The tow cable of an underwater vehicle ends in a fork. This bracket joins the fork's pin to the hull's frame. 15 a year.

Datum: the pin's centre; x aft, z down.

- The pin runs in a spherical bearing, outer ring 29 x 13.5 mm, to be pressed in.
- The fork's floor lies 20.6 mm from the pin, and its lower half is cut back by 27°. The fork's slot is 19.2 mm wide at the pin; each side flares by 15° behind it and by 30° ahead. The fork must swing from 20° below to 100° above forward, and 15° to either side.
- Two beams lie 15 mm apart, their tops at z 239, 40 mm high. Three M10 bolts cross them at z 259 and x 22, 110 and 200.
- The hull's skin, at z 229.5, has a slot 21 mm wide from x -26 to 236.
- An 8 mm lead is clipped down the starboard side by two M4 screws.
- Pull 4.6 kN, snatches of twice that.
- Sea water; the frame carries zinc anodes.

The side pull rules. At 15° the cable pushes 4.6 × sin 15° = 1.19 kN aside, 239 mm above the beams. The pin lies ahead of all the bolts, so the front leg takes most of it. If it took all, its 30 x 15 mm foot would see 1,190 × 239/(30 × 15²/6) = 253 MPa, and 506 in a snatch.

Annealed 316 yields at about 205 and duplex 2205 at 450. The bracket is therefore 17-4PH plate, bought aged to H1150, with a yield of 725. It resists crevices less well than duplex and relies on the anodes.

The 15 mm plate fills the gap between the beams. It is laser cut with two legs and an opening between them. The head has a radius of 19 mm, 1.6 inside the fork's floor, and leaves 4.5 mm round the bearing. The bearing's seat is reamed 0.04 mm tight. Two M4 threads in the rear leg take the clips.

CAD program (OpenSCAD, mm):

```openscad
// Tow bracket. Here x runs aft from the hull's nose and z up from the hull's axis; the pin's centre, the brief's datum, lies at TOW_PIN.

$fn = 96;
eps = 0.01;

TOW_PIN = [1378, 387];
TOW_THICK = 15;
TOW_HEAD_R = 19;
TOW_EAR = 20;
TOW_FLANKS = [10, 94];  // the flanks' lean
TOW_FEET = [1384, 1414, 1548, 1596];  // the legs' edges where they meet the beams
TOW_CROTCH = [1399, 319];  // the fork between them
TOW_BOLTS = [1400, 1488, 1578];
TOW_BOLT_HOLE = 10.5;
TOW_BEARING = [29, 13.5];
TOW_BEARING_PRESS = 0.04;  // it holds the ring against some 5 kN, four times the side pull
BEAM_BASE = 108;
BEAM_TOP = 148;
TOW_SHOULDER = TOW_PIN + [30, -26];  // where the rear leg begins
P_CLIPS = [220, 90];
P_CLIP_INSET = 19;
M4_PITCH = 0.7;
TO_STARBOARD = [-90, 0, 0];

LEG_SLOPE = atan2(TOW_SHOULDER[1] - BEAM_TOP, TOW_FEET[3] - TOW_SHOULDER[0]);
BEAM_MID = (BEAM_BASE + BEAM_TOP) / 2;

function flank(angle, along) = TOW_PIN + [
    -TOW_HEAD_R * cos(angle) + along * sin(angle),
    TOW_HEAD_R * sin(angle) + along * cos(angle)
];

module drilled(d, depth) {
    translate([0, 0, -depth])
        cylinder(d = d, h = depth + eps);
}

module tapped(size, depth, pitch) {
    drilled(size, depth);
    drilled(size - pitch, depth + 2 * pitch);
}

// The bracket from the side (x, z). The fork's floor meets the head's two flanks at the ends of the range.
module tow_outline() {
    low = TOW_FLANKS[0];
    high = TOW_FLANKS[1];
    steps = 42;

    difference() {
        polygon(concat(
            [for (i = [0:steps]) flank(low + (high - low) * i / steps, 0)],
            [
                flank(high, TOW_EAR - 6),
                TOW_SHOULDER,
                [TOW_FEET[3], BEAM_TOP],
                [TOW_FEET[3], BEAM_BASE + 2],
                [TOW_FEET[0], BEAM_BASE + 2],
                [TOW_FEET[0], BEAM_TOP],
                flank(low, -TOW_EAR - 8)
            ]
        ));
        offset(r = 2) offset(delta = -2)
            polygon([
                [TOW_FEET[1], BEAM_TOP],
                [TOW_FEET[2], BEAM_TOP],
                TOW_CROTCH + [0, 6]
            ]);
    }
}

// x runs down the rear leg's edge
module rear_leg() {
    translate([TOW_FEET[3], TOW_THICK / 2, BEAM_TOP])
        rotate([0, LEG_SLOPE, 0])
            rotate(TO_STARBOARD)
                children();
}

module tow_holes() {
    translate([TOW_PIN[0], TOW_THICK / 2, TOW_PIN[1]])
        rotate(TO_STARBOARD)
            drilled(TOW_BEARING[0] - TOW_BEARING_PRESS, TOW_THICK + eps);

    for (x = TOW_BOLTS)
        translate([x, TOW_THICK / 2, BEAM_MID])
            rotate(TO_STARBOARD)
                drilled(TOW_BOLT_HOLE, TOW_THICK + eps);

    rear_leg()
        for (up = P_CLIPS)
            translate([-up, P_CLIP_INSET, 0])
                tapped(4, 6, M4_PITCH);
}

difference() {
    rotate([90, 0, 0])
        linear_extrude(TOW_THICK, center = true)
            tow_outline();
    tow_holes();
}
```
